- Covers two battery packs and a small circuit board at the foot of a welding robot, against knocks and dripping water.
- Datum: X forward from a rear panel's inner face, Y outward from the foot of a cast tower's side wall, Z up from a cast shelf.
- Packs and board sit on the panel: Y 8 to 84, Z 12 to 129, up to 18 deep. Their leads enter the tower at X 65, Z 115.
- The panel ends at Y 92 and Z 145, and must seat on the tower without touching the cover.
- The tower's wall leans about 3 mm away by Z 145.
- Two M6 threads in the shelf, at X 25 and 125, Y 107, reached from above.
- A round drum, 660 across and taller than the panel, has its axis at X 490, Y -140. Don't touch it.
- No load but its own weight.
- 1,500 a year.

The panel, the tower and the shelf already close three sides, so the cover only needs a wall and a roof. I fold both from one piece of 2 mm DC01 sheet, laser-cut, with two square bends of 3 mm inside radius. A foot turned outward takes the two M6 screws, where a driver reaches them from above.

The wall's outside stands at Y 92 and the roof's top at Z 145, flush with the panel's edges. The sheet starts 1 mm ahead of the panel, so the panel still seats on the tower. It runs forward to X 234, which covers the leads' way into the tower.

There the roof would run into the drum. I cut its corner off at a slant, which leaves at least 3.5 mm. The front end stays open toward the drum, and a slit of about 5 mm stays between the roof and the leaning wall, so this is a shield against most drips and knocks and no sealed box. The 1 mm slit between roof and panel lies right over the packs and the board, and left open it would let water from the level roof run down the panel onto them. So a bead of silicone closes it over its whole 90 mm, laid from above once panel and cover are screwed on. It is of the neutral-curing kind, as the acid from the common kind attacks the board's copper. Whoever takes off the panel or the cover cuts the bead, and lays a new one afterwards. Powder coat keeps the rust off.

The model, in build123d:

```python
"""Battery box, drawn in the robot's frame: the brief's datum lies at X -490, Y -140, Z 35, and its outward Y is -Y here."""

import math
from typing import NamedTuple
from build123d import *

CUT = Mode.SUBTRACT
AXES = {"X": Vector(1, 0, 0), "Y": Vector(0, 1, 0), "Z": Vector(0, 0, 1)}
CENTRE = (0, 0)
TAPER = 0.1  # 1:10, of taper holes
PITCH = {3: 0.5, 4: 0.7, 5: 0.8, 6: 1, 8: 1.25, 10: 1.5, 12: 1.75, 16: 2, 20: 2.5, 24: 3}
CLEARANCE = {3: 3.4, 4: 4.5, 5: 5.5, 6: 6.6, 8: 9, 10: 11, 12: 13.5, 16: 17.5, 20: 22}  # ISO 273
HEAD = {3: (5.5, 2.5), 4: (7, 3), 5: (8.5, 4), 6: (10, 5), 8: (13, 6), 10: (16, 8), 12: (18, 10), 16: (24, 14), 20: (30, 17)}  # ISO 4762: head, key


def face(way, level, spot=CENTRE):
    """A place on the face that looks toward way ("-Y") at that level; spot gives the two other coordinates, in the order x, y, z."""
    axis, (u, v) = way[1], spot
    origin = {"X": (level, u, v), "Y": (u, level, v), "Z": (u, v, level)}[axis]
    return Plane(origin, x_dir=AXES["Y" if axis == "X" else "X"], z_dir=AXES[axis] * (1 if way[0] == "+" else -1)).location


def faces_at(way, level, spots):
    return [face(way, level, spot) for spot in spots]


class Holes(NamedTuple):
    """Like holes, each sunk from its place along -z. Kinds: through, blind, flat, reamed, taper, tapped, tapped through."""
    places: list
    d: float
    depth: float
    kind: str = "through"
    fine: float = 0

    @property
    def pitch(self):
        return self.fine or PITCH[self.d]

    @property
    def drilled(self):
        """Diameter and depth of the drill that goes before a tap."""
        return round(self.d - self.pitch + 0.01, 1), self.depth + 2 * self.pitch

    def within(self, frame):
        return self._replace(places=[frame.inverse() * place for place in self.places])


class Screws(NamedTuple):
    """Like socket screws of one link, placed under their heads. grip: what they pass; sink: the counterbore; through: a wall that is tapped right through."""
    name: str
    link: str
    places: list
    size: int
    length: int
    grip: float
    sink: float = 0
    through: float = 0

    @property
    def clear(self):
        bores = Holes([place * Pos(0, 0, self.sink) for place in self.places], math.ceil(HEAD[self.size][0] + 1.5), self.sink, "flat")
        return [bores] * bool(self.sink) + [Holes(self.places, CLEARANCE[self.size], self.grip)]

    @property
    def tapped(self):
        mouths = [place * Pos(0, 0, -self.grip) for place in self.places]
        if self.through:
            return Holes(mouths, self.size, self.through, "tapped through")
        return Holes(mouths, self.size, self.length - self.grip + 2 * PITCH[self.size], "tapped")

    def within(self, frame):
        return self._replace(places=[frame.inverse() * place for place in self.places])


class Strip(NamedTuple):
    """Sheet with parallel bends: the corners of its middle line seen along axis, from start to end along that axis."""
    axis: str
    line: list
    start: float
    end: float
    thickness: float = 6
    radius: float = 10


FOOT_HEIGHT = 35
TOWER_BACK = -490
BATTERY_BOX = Strip("X", [(-258, FOOT_HEIGHT + 1), (-231, FOOT_HEIGHT + 1), (-231, 179), (-142, 179)], TOWER_BACK + 1, -256, 2, 3)  # silicone closes the 1 mm between roof and panel, once both are screwed on
BOX_SCREWS = Screws("Battery box screw", "base", faces_at("+Z", FOOT_HEIGHT + 2, [(-465, -247), (-365, -247)]), 6, 12, 2)


def outline(corners):
    """A sketch through corners (u, v), or (u, v, radius) where they are rounded."""
    points = [corner[:2] for corner in corners]
    clockwise = sum(a[0] * b[1] - a[1] * b[0] for a, b in zip(points, points[1:] + points[:1])) < 0
    with BuildSketch() as sketch:
        Polygon(*(points[::-1] if clockwise else points), align=None)
        for u, v, radius in (corner for corner in corners if len(corner) == 3):
            fillet(sketch.vertices().sort_by_distance((u, v, 0))[0], radius)
    return sketch.sketch


def across(axis, level):
    return {"X": Plane.YZ.offset(level), "Y": Plane.XZ.offset(-level), "Z": Plane.XY.offset(level)}[axis]


def pad(sketch, axis, start, end, mode=Mode.ADD, draft=0, crown=0, rounded=0, at=Location()):
    """Extrudes a sketch along an axis. crown rounds the far edge, rounded both edges."""
    way = AXES[axis] * math.copysign(1, end - start)
    solids = []
    for flat in (across(axis, start) * sketch).faces():
        flat = flat if flat.normal_at().dot(way) > 0 else -flat
        solid = extrude(flat, abs(end - start), taper=draft, mode=Mode.PRIVATE).solid()
        if crown or rounded:
            levels = solid.edges().group_by(Axis((0, 0, 0), way))
            solid = solid.fillet(crown or rounded, levels[-1] + (levels[0] if rounded else []))
        solids.append(at * solid)
    add(solids, mode=mode)


def revolved(corners):
    return revolve(Plane.XZ * outline(corners), Axis.Z, mode=Mode.PRIVATE).solid()


def drill(*sets, within=Location()):
    tools = []
    for holes in sets:
        radius, depth = holes.d / 2, holes.depth
        corners = [(0, 0), (radius, 0), (radius, -depth), (0, -depth)]
        if holes.kind == "blind":
            corners[-1] = (0, -depth - 0.6 * radius)
        if holes.kind == "taper":
            corners[2] = (radius - TAPER * depth / 2, -depth)
        if holes.kind == "reamed":
            corners[1:2] = [(radius + 0.4, 0), (radius, -0.4)]
        if holes.kind == "tapped":
            core, deep = holes.drilled
            corners[-1:] = [(core / 2, -depth), (core / 2, -deep), (0, -deep - 0.3 * core * (core <= 25))]
        hole = revolved(corners)
        tools += [place * hole for place in holes.within(within).places]
    if tools:
        add(tools, mode=CUT)


def fold(strip):
    """Bent sheet, with its inner and outer radii."""
    points = [Vector(p) for p in strip.line]
    ways = [(b - a).normalized() for a, b in zip(points, points[1:])]
    sides = {1: [], -1: []}
    for point, before, after in zip(points, ways[:1] + ways, ways + ways[-1:]):
        mitre = AXES["Z"].cross(before + after) * (strip.thickness / 2 / (1 + before.dot(after)))
        bend = before.cross(after).Z
        for side, corners in sides.items():
            corner = point + mitre * side
            corners.append((corner.X, corner.Y, strip.radius + strip.thickness * (side * bend < 0)) if abs(bend) > 1e-6 else (corner.X, corner.Y))
    pad(outline(sides[1] + sides[-1][::-1]), strip.axis, strip.start, strip.end)


with BuildPart() as box:
    fold(BATTERY_BOX)
    pad(outline([(-306, -140), (-262, -214), (-240, -214), (-240, -140)]), "Z", 170, 190, CUT)  # clears the drum
    drill(*BOX_SCREWS.clear)

result = box.part
```
